Cables from the fence of a pallet changer are led to its junction box in square steel trunking, 75 mm outside. Wanted: the first, upright length, where the cables enter.

Three leads of 5 mm come along the foot of the fence and turn up into it from below, so its lower end stays open, about 165 mm above the floor. At 437 mm above the floor the trunking's centre line turns 45° towards the rear, where the next length is welded on. That joint carries the riser; nothing else holds it. Pallet trucks work nearby, so the leads must be enclosed on all sides. The finished trunking is to resist scuffs without paint. One per machine, 40 a year.

A closed tube protects the leads on every side and needs no lid that could be knocked off. The price is that leads have to be drawn through, which is easy for three of 5 mm in a 75 mm tube. I take the wall at 1.5 mm: the riser hangs from its upper weld and carries nothing but itself.

The lower end is sawn square and left open. Left bare, its edge of 1.5 mm steel can cut into the leads where they turn in. So it is deburred before galvanising, and afterwards a rubber edge strip for 1 to 2 mm sheet, about 295 mm long, is pushed on all round, before the leads are drawn in. The strip's inner lip is notched at the four corners, which are too tight for it to bend round. The upper end is cut at 22.5°, half of the 45° turn, so that it and the next length meet with equal outlines. On the centre line the piece is 272 mm long.

It is S235, hot-dip galvanised after the trunking is welded. The open end lets the zinc run in and out, and covers the inside as well.

The part in CadQuery (millimetres):

```python
"""Trunking riser, about the middle of its centre line, which lies 301 mm above the floor; z points up, x to the front of the machine."""

import math
import cadquery as cq

DUCT = (75, 75, 1.5)
DUCT_Z, DUCT_BOTTOM, DUCT_CORNER = 497, 165, 60

w, h, wall = DUCT
corner_radius = 2 * wall
length = DUCT_Z - DUCT_CORNER - DUCT_BOTTOM  # centre-line length
mitre = 22.5  # in degrees
rise = w / 2 * math.tan(math.radians(mitre))

bore = (
    cq.Workplane("XY", origin=(0, 0, -length / 2))
    .rect(w - 2 * wall, h - 2 * wall)
    .extrude(length + w)
    .edges("|Z")
    .fillet(corner_radius - wall)
)

# its lower edge is deburred, and takes a rubber edge strip after galvanising
piece = (
    cq.Workplane("XZ")
    .polyline([
        (-w / 2, -length / 2),
        (w / 2, -length / 2),
        (w / 2, length / 2 + rise),
        (-w / 2, length / 2 - rise),
    ])
    .close()
    .extrude(h / 2, both=True)
    .edges("|Z")
    .fillet(corner_radius)
    .cut(bore)
)

result = piece
```
